This part carries a servo motor on its machine and holds the front bearing. Datum: mounting face Z 0, motor toward +Z, shaft axis central.

- Machine: 130 square face, pilot 110 h7 and 3 high, four M8 on a 145 circle at 45°, heads on our side.
- Motor frame: starts at Z 17.5; spigot 126.5 x 4.4 with an O-ring; M5 threads at (58.5, 34.5) and each quarter turn; 6 mm dowel at (58.5, -34), 5 proud.
- Bearing 62 x 16 at Z 6 to 22, clamped from behind by a plate with four M4 threads on a 77 circle at 45°. Its screws come from the front, their heads on bonded seal washers 7 x 1.
- Oil seal 45 x 7, front at Z -3.
- Coil ends: twelve, one on X and then every 30°; flat inner faces 42.5 from the axis, outside radius 57, forward to Z 17; pegs at radius 55.4 reach Z 13.8.

Loads: 690 N radial and 640 N axial at the bearing, 42 N m between frame and machine. Coolant outside. 20,000 a year.

The bracket joins a precise pilot, bearing seat and spigot recess to a lot of plain shape. At 20,000 a year that suits an A380 die casting, turned on both sides.

- The flange is 12 thick. Behind it the corners are relieved, so that the M8 heads have room.
- An annular hollow clears the coil ends and their pegs. The bosses for the clamp plate's screws reach radius 43 at 45°, between two coil ends and at least 0.8 clear of both. Eight ribs about 3 thick tie the bearing hub to the rim across it.
- Eight pockets in the front keep the walls even: 3 mm over the bearing's shoulder, 2.5 mm outside the hub.
- The hub ends at Z 21.7, 0.3 short of the bearing, so the clamp plate presses on the bearing and not on the casting.
- M5 heads sit in notches with floors at Z 8, below the mounting face.
- The dowel hole has 0.2 play: the dowel only sets the angle, and the spigot centres.
- Two small sinks behind each ear keep the thick corners from casting porous.

The model, in CadQuery:

```python
"""Front bracket."""

import math
import cadquery as cq

STOCK = 0.5  # on cast faces that are machined
DRAFT, CORE_DRAFT, DEEP_CORE_DRAFT, CAST_R, RIB_R = 1, 4, 2.5, 1.5, 0.8
LEAD = 0.5  # lead-in chamfer
CLEARANCE = {2.5: 2.7, 3: 3.4, 4: 4.5, 5: 5.5}
FLANGE_T = 12
FRAME_FRONT = 17.5
FLANGE, FLANGE_CORNERS, FLANGE_R, BOLT_CIRCLE, BOLT_HOLE = 130, 165, 3, 145, 9
PILOT_D, PILOT_H = 109.98, 3
RELIEF, RELIEF_R, EDGE_R = 43, 10, 1.5  # 7.55 of room round each bolt: an ISO 4762 M8 head on its ISO 7092 washer
TIE_AT = (58.5, 34.5)  # bracket screws, repeated at each quarter turn
LOBE_AT = (58.5, -34)  # cores in the other four lobes, repeated at each quarter turn; this one takes the dowel
TIE_SCREW = 5
SPIGOT_D = 126.5
SPIGOT_L = 4.4
DOWEL_D = 6
DOWEL_HOLE = 5.5
DOWEL_CORE = 5.6
DOWEL_PLAY = 0.2
NOTCH_W, NOTCH_FLOOR = 13.4, 8
EAR_SINK_AT, EAR_SINK_D, EAR_SINK_DEPTH = (60.3, 46), 3, 6.5  # the solid ears would cast porous: two sinks in the back of each
WEB_D, WEB_FACE, WEB_GROOVE_W, WEB_GROOVE_DEPTH = 89, -2.5, 1.5, 1
POCKET_INNER, POCKET_OUTER, POCKET_FLOOR, POCKET_R, POCKET_DRAFT, THIN_RIB, SPOKE_W = 24.5, 41.7, 3, 3, 6, 1.6, 17.5
DEEP_INNER, DEEP_FLOOR = 35, 8.5
RETAINER_CIRCLE = 77
RETAINER_HOLE = 4.3
RETAINER_SEAT = 2.8
RETAINER_NOTCH = 11
SEAL_D, SEAL_W, SEAL_BACKING = 45, 7, 42
HOLLOW, FRONT_FLOOR, FRONT_RING, FRONT_WEB, FRONT_RIB_TOP, FRONT_HUB, HUB_FACE = 62.9, 3.5, 46.5, 11, 10.5, 35, 21.7
FRONT_BOSS, NOTCH_WALL, RIB_T, EAR_CORE_AT, EAR_CORE_L, EAR_CORE_W = 9.4, 2.2, 3, (56, -39.8), 7.5, 3.4
FRONT_BEARING, FRONT_BEARING_Z = (30, 62, 16, 40), 6
RETAINER_BORE = 55
OUTERMOST = ">X or <X or >Y or <Y"


def slope(angle):
    return math.tan(math.radians(angle))


def polar(r, angle):
    return r * math.cos(math.radians(angle)), r * math.sin(math.radians(angle))


def quarters(x, y):
    return [(x, y), (-y, x), (-x, -y), (y, -x)]


TIES = quarters(*TIE_AT)
LOBES = quarters(*LOBE_AT)
FRONT_DOWEL = (*LOBES[0], FRAME_FRONT)
EAR_SINKS = quarters(*EAR_SINK_AT) + quarters(*EAR_SINK_AT[::-1])
BOLTS = quarters(*polar(BOLT_CIRCLE / 2, 45))
RETAINER_HOLES = quarters(*polar(RETAINER_CIRCLE / 2, 45))


def level(z):
    return cq.Workplane("XY", origin=(0, 0, z))


def turned(*points):
    """A closed outline of (radius, z), revolved about Z; a third number rounds that corner."""
    outline = [p[:2] for p in points]
    section = cq.Sketch().polygon([*outline, outline[0]])
    for r, z, radius in (p for p in points if len(p) == 3):
        section = section.vertices(cq.NearestToPointSelector((r, z, 0))).fillet(radius).reset()
    return cq.Workplane("XZ").placeSketch(section).revolve(360, (0, 0, 0), (0, 1, 0))


def cones(places, z0, z1, r0, r1):
    """Upright cones at these places, of radius r0 at z0 and r1 at z1."""
    return cq.Workplane().newObject([cq.Solid.makeCone(r0, r1, z1 - z0, cq.Vector(x, y, z0)) for x, y in places])


def quarter_turns(tool):
    """The tool, repeated at each quarter turn about Z."""
    return cq.Workplane().newObject(
        [shape.rotate(cq.Vector(0, 0, 0), cq.Vector(0, 0, 1), angle) for angle in (0, 90, 180, 270) for shape in tool.vals()]
    )


def blind_hole(d, depth):
    """A hole down from z = 0 that ends in the drill's point."""
    r = d / 2
    return turned((0, 0), (r, 0), (r, -depth), (0, -depth - r / slope(59)))


def recess(face, way):
    """A bracket's seat for the frame's spigot, from its mouth inward."""
    r, depth = SPIGOT_D / 2, SPIGOT_L + 0.3
    return [(r + 0.4, face), (r, face + way * 0.8), (r, face + way * depth), (r - 0.8, face + way * (depth + 0.8))]


def creases(part, z0, z1):
    """The edges between these heights at which two faces meet at an angle."""
    faces = part.faces().vals()

    def is_crease(edge):
        middle = edge.positionAt(0.5)
        if not z0 - 0.01 < middle.z < z1 + 0.01:
            return False
        n = [face.normalAt(middle) for face in faces if any(edge.isSame(e) for e in face.Edges())]
        return n[0].dot(n[-1]) < 0.95

    return part.newObject([edge for edge in part.edges().vals() if is_crease(edge)])


def body_outline():
    """The square with relieved corners that this bracket shares with the frame."""
    return (
        cq.Sketch()
        .rect(FLANGE, FLANGE)
        .push(quarters(2 * RELIEF, 2 * RELIEF))
        .rect(2 * RELIEF, 2 * RELIEF, mode="s")
        .reset()
        .vertices(f"not ({OUTERMOST})")
        .fillet(RELIEF_R)
        .reset()
        .vertices(OUTERMOST)
        .fillet(EDGE_R)
        .reset()
    )


FRONT_NOSE = [(PILOT_D / 2 - LEAD, -PILOT_H), (PILOT_D / 2, LEAD - PILOT_H), (PILOT_D / 2, 0)]
FRONT_RECESS = recess(FRAME_FRONT, -1)
SEAL_BACK = SEAL_W - PILOT_H
SEAL_SEAT = [(SEAL_D / 2 + LEAD, WEB_FACE), (SEAL_D / 2, WEB_FACE + LEAD), (SEAL_D / 2, SEAL_BACK), (SEAL_BACKING / 2, SEAL_BACK)]
FRONT_SEAT = [(FRONT_BEARING[1] / 2 + LEAD, HUB_FACE), (FRONT_BEARING[1] / 2, HUB_FACE - LEAD), (FRONT_BEARING[1] / 2, FRONT_BEARING_Z),
              (RETAINER_BORE / 2, FRONT_BEARING_Z), (RETAINER_BORE / 2, FRONT_BEARING_Z - LEAD), (SEAL_BACKING / 2, FRONT_BEARING_Z - LEAD), (SEAL_BACKING / 2, SEAL_BACK)]


def front_pocket():
    """One of eight, between a thin rib along X and a spoke: shallow over the bearing's hub, deep outside it."""
    outline = (
        cq.Sketch()
        .polygon([(0, 0), (FLANGE, 0), (FLANGE, FLANGE), (0, 0)])
        .circle(POCKET_OUTER, mode="i")
        .circle(POCKET_INNER, mode="s")
        .rect(FLANGE, THIN_RIB, mode="s")
        .rect(FLANGE, SPOKE_W, angle=45, mode="s")
        .vertices()
        .fillet(POCKET_R)
        .reset()
    )
    pocket = level(WEB_FACE).placeSketch(outline).extrude(DEEP_FLOOR - WEB_FACE, taper=POCKET_DRAFT)
    pocket = pocket.cut(turned((0, POCKET_FLOOR), (DEEP_INNER - 0.6, POCKET_FLOOR, 1.5), (DEEP_INNER, DEEP_FLOOR), (0, DEEP_FLOOR)))
    return creases(pocket, POCKET_FLOOR, DEEP_FLOOR).fillet(1.2)


def front_hollow():
    """Room for the coil ends round the bearing hub, with ribs and bosses"""
    back, top, core = FRAME_FRONT + STOCK, HUB_FACE + STOCK, slope(DEEP_CORE_DRAFT)
    room = turned((FRONT_HUB, top), (FRONT_HUB + core * (top - FRONT_WEB), FRONT_WEB, CAST_R), (FRONT_RING, FRONT_WEB), (FRONT_RING + core * (FRONT_WEB - FRONT_FLOOR), FRONT_FLOOR, CAST_R),
                  (HOLLOW - core * (back - FRONT_FLOOR), FRONT_FLOOR, CAST_R), (HOLLOW + core * (top - back), top))
    ribs = (
        level(FRONT_FLOOR - 1)
        .polarArray((FRONT_RING + HOLLOW) / 2, 0, 360, 8)
        .rect(HOLLOW - FRONT_RING + 2, RIB_T + 0.5)
        .extrude(FRONT_RIB_TOP - FRONT_FLOOR + 1, taper=DEEP_CORE_DRAFT)
    )
    notch_walls = cones(TIES, FRONT_FLOOR - 1, FRONT_RIB_TOP, NOTCH_W / 2 + NOTCH_WALL + 0.4, NOTCH_W / 2 + NOTCH_WALL)
    bosses = (
        level(FRONT_WEB)
        .polarArray(RETAINER_CIRCLE / 2 - FRONT_BOSS / 2, 45, 360, 4)
        .slot2D(2 * FRONT_BOSS, FRONT_BOSS)
        .extrude(top - FRONT_WEB, taper=DEEP_CORE_DRAFT)
    )
    room = room.cut(ribs).cut(notch_walls).cut(bosses)
    return creases(room, FRONT_FLOOR, FRONT_FLOOR).fillet(RIB_R)


def front_casting():
    back, top = FRAME_FRONT + STOCK, HUB_FACE + STOCK
    flange = cq.Sketch().rect(FLANGE, FLANGE).circle(FLANGE_CORNERS / 2, mode="i").vertices().fillet(FLANGE_R).reset()
    casting = (
        level(FLANGE_T)
        .placeSketch(flange)
        .extrude(-FLANGE_T - STOCK, taper=DRAFT)
        .union(level(FLANGE_T).placeSketch(body_outline()).extrude(back - FLANGE_T, taper=DRAFT))
        .union(turned((0, WEB_FACE), (WEB_D / 2, WEB_FACE), (WEB_D / 2 + 0.4, -PILOT_H - STOCK), (PILOT_D / 2 + STOCK, -PILOT_H - STOCK),
                      (PILOT_D / 2 + STOCK + 0.2, -STOCK, 0.6), (PILOT_D / 2 + 2, -STOCK), (PILOT_D / 2 + 2, 0), (FRONT_RING, 0), (FRONT_RING, top), (0, top)))
        .cut(front_hollow())
    )
    # Cored seats of bearing and oil seal
    seat, seal = FRONT_BEARING[1] / 2 - 0.3, SEAL_D / 2 - 0.3
    casting = casting.cut(turned((0, top), (seat, top), (seat - 0.5, FRONT_BEARING_Z + 0.3, 0.6), (SEAL_BACKING / 2 - STOCK, FRONT_BEARING_Z), (SEAL_BACKING / 2 - STOCK - 0.2, SEAL_BACK - STOCK),
                                 (seal - 0.4, SEAL_BACK - STOCK, 0.6), (seal, WEB_FACE), (0, WEB_FACE)))
    # Groove between the web and the pilot
    rim, floor = WEB_D / 2, WEB_FACE + WEB_GROOVE_DEPTH
    casting = casting.cut(turned((rim - WEB_GROOVE_W, WEB_FACE), (rim, WEB_FACE), (rim - 0.2, floor), (rim - WEB_GROOVE_W + 0.5, floor)))
    # Pockets, deeper outside the bearing's hub
    pocket = front_pocket()
    casting = casting.cut(quarter_turns(pocket)).cut(quarter_turns(pocket.mirror("XZ")))
    # Notches for the heads of retainer and bracket screws
    notches = (
        cq.Sketch()
        .parray(RETAINER_CIRCLE / 2 + RETAINER_NOTCH / 2, 45, 360, 4)
        .slot(RETAINER_NOTCH, RETAINER_NOTCH)
        .reset()
        .circle(WEB_D / 2 - 0.1, mode="i")
        .vertices(OUTERMOST)
        .fillet(1)
        .reset()
    )
    casting = casting.cut(level(-PILOT_H - STOCK).placeSketch(notches).extrude(RETAINER_SEAT + PILOT_H + STOCK, taper=CORE_DRAFT))
    tie_notch = (
        level(-STOCK)
        .center(TIE_AT[0] + NOTCH_W / 2, TIE_AT[1])
        .slot2D(2 * NOTCH_W, NOTCH_W)
        .extrude(NOTCH_FLOOR + STOCK, taper=DEEP_CORE_DRAFT)
    )
    casting = casting.cut(quarter_turns(tie_notch))
    # The mounting holes stay as cast
    casting = casting.cut(cones(BOLTS, -STOCK, FLANGE_T, BOLT_HOLE / 2 + slope(DEEP_CORE_DRAFT) * (FLANGE_T + STOCK), BOLT_HOLE / 2))
    casting = casting.cut(cones(EAR_SINKS, FLANGE_T - EAR_SINK_DEPTH, FLANGE_T, EAR_SINK_D / 2 - slope(CORE_DRAFT) * EAR_SINK_DEPTH, EAR_SINK_D / 2))
    # Screw holes, drilled to size afterwards, and the cores that lighten the lobes
    for places, d, seat, middle, end in ((TIES, CLEARANCE[TIE_SCREW], NOTCH_FLOOR, FLANGE_T, back), (RETAINER_HOLES, RETAINER_HOLE, RETAINER_SEAT, FLANGE_T, top)):
        casting = casting.cut(cones(places, middle, end, d / 2 - 0.7, d / 2 - 0.25))
        casting = casting.cut(cones(places, seat, middle, d / 2 - 0.25, d / 2 - 0.7))
    casting = casting.cut(cones(LOBES, FRONT_FLOOR, back, DOWEL_CORE / 2 - 0.7, DOWEL_CORE / 2 - 0.1))
    ear_core = (
        level(back)
        .center(*EAR_CORE_AT)
        .slot2D(EAR_CORE_L, EAR_CORE_W)
        .extrude(FRONT_FLOOR + 3 - back, taper=DEEP_CORE_DRAFT)
    )
    return casting.cut(quarter_turns(ear_core))


bracket = (
    front_casting()
    .cut(turned((0, -PILOT_H), *FRONT_NOSE, (FLANGE, 0), (FLANGE, -10), (0, -10)))
    .cut(turned((0, HUB_FACE), (FRONT_RING, HUB_FACE), (FRONT_RING, FRONT_RECESS[-1][1]), *FRONT_RECESS[::-1], (FLANGE, FRAME_FRONT), (FLANGE, 30), (0, 30)))
    .cut(turned((0, HUB_FACE), *FRONT_SEAT, *SEAL_SEAT[-2::-1], (0, WEB_FACE)))
)
for places, d in ((TIES, CLEARANCE[TIE_SCREW]), (RETAINER_HOLES, RETAINER_HOLE)):
    bracket = bracket.cut(level(0).pushPoints(places).circle(d / 2).extrude(HUB_FACE))
bracket = bracket.cut(blind_hole(DOWEL_D + DOWEL_PLAY, DOWEL_HOLE).translate(FRONT_DOWEL))

result = bracket
```
